Please design the last gear of an actuator's drive. It passes torque to a clutch hub through six loose 10 mm balls, and must turn freely on the hub when the clutch slips.

Datum is the hub's flange face, measured away from the flange. The hub's round seat is 23 mm across and 8.8 mm long. The balls sit in cones in the flange on a 19 mm radius, with their centres at 4.16 mm. A spring-loaded plate touches them at 9.16 mm and must press on the balls only. At slip the balls rise 0.84 mm.

The driving pinion has 19 teeth, module 1, 20°, unshifted, at 42 mm centre distance. Its teeth cover −0.8 to 9.8 mm. The room is 69 mm across. Slip torque is 7.5 N m, speed 150 rpm, in grease. We need 8,000 a year.

A centre distance of 42 mm with 19 teeth leaves 65 teeth here. The tips come to 67 mm, inside the 69 mm room.

The width is set by the plate. At 8.4 mm the gear has 0.76 mm of play between flange and plate, so the springs load the balls and not the gear. The pinion still covers the full face. At slip the tooth force is 7.5 / 0.0325 = 231 N, and bending is about 231 / (8.4 × 0.42) = 65 MPa, which is modest for hardened sintered steel.

Teeth, bore and ball pockets all run straight through, so one pressing forms them, and 8,000 a year pays for the tools. The pockets are 10.1 mm across, so the balls slide along them. That leaves 2.4 mm to the bore and 7.2 mm to the tooth roots. Each ball pushes with only 66 N. After hardening, the bore is ground to 23.1 mm, 0.1 mm over the hub's seat.

CAD program (CadQuery, mm):

```python
"""Output gear."""

import math
import cadquery as cq

MODULE = 1
PRESSURE_ANGLE = 20
BACKLASH = 0.06
OUTPUT_TEETH = 65
OUTPUT_W, OUTPUT_BORE = 8.4, 23.1
BALL_D = 10
BALLS = 6
BALL_R = 19


def polar(r, degrees):
    return cq.Vector(r * math.cos(math.radians(degrees)), r * math.sin(math.radians(degrees)))


BALL_PLACES = [polar(BALL_R, 360 * i / BALLS) for i in range(BALLS)]


def teeth(count, shift=0, turn=0):
    """Involute spur teeth; the first points along x, turned by so many degrees."""
    pitch_r, alpha = MODULE * count / 2, math.radians(PRESSURE_ANGLE)
    base, tip, root = pitch_r * math.cos(alpha), pitch_r + MODULE * (1 + shift), pitch_r - MODULE * (1.25 - shift)
    thick = MODULE * (math.pi / 2 + 2 * shift * math.tan(alpha)) - BACKLASH

    def half(r):
        a = math.acos(min(base / r, 1))
        return math.degrees(thick / 2 / pitch_r + math.tan(alpha) - alpha - math.tan(a) + a)

    foot = root + 0.3 * MODULE
    middle = (max(base, foot) + tip) / 2
    blend = half(foot) + math.degrees(0.25 * MODULE / root)
    tooth = []
    for side in (1, -1):
        flank = cq.Edge.makeThreePointArc(*[polar(r, side * half(r)) for r in (tip, middle, foot)])
        fillet = cq.Edge.makeTangentArc(flank.endPoint(), flank.tangentAt(1), polar(root, side * blend))
        tooth += [flank, fillet]
    tooth.append(cq.Edge.makeThreePointArc(polar(tip, half(tip)), polar(tip, 0), polar(tip, -half(tip))))
    tooth.append(
        cq.Edge.makeThreePointArc(polar(root, 360 / count - blend), polar(root, 180 / count), polar(root, blend))
    )
    return cq.Wire.assembleEdges(
        [
            edge.moved(cq.Location((0, 0, 0), (0, 0, 1), turn + 360 * i / count))
            for i in range(count)
            for edge in tooth
        ]
    )


gear = (
    cq.Workplane("XY")
    .newObject([teeth(OUTPUT_TEETH, turn=90 + 180 / OUTPUT_TEETH)])
    .toPending()
    .pushPoints([(0, 0)])
    .circle(OUTPUT_BORE / 2)
    .pushPoints(BALL_PLACES)
    .circle((BALL_D + 0.1) / 2)
    .extrude(OUTPUT_W)
)

result = gear
```
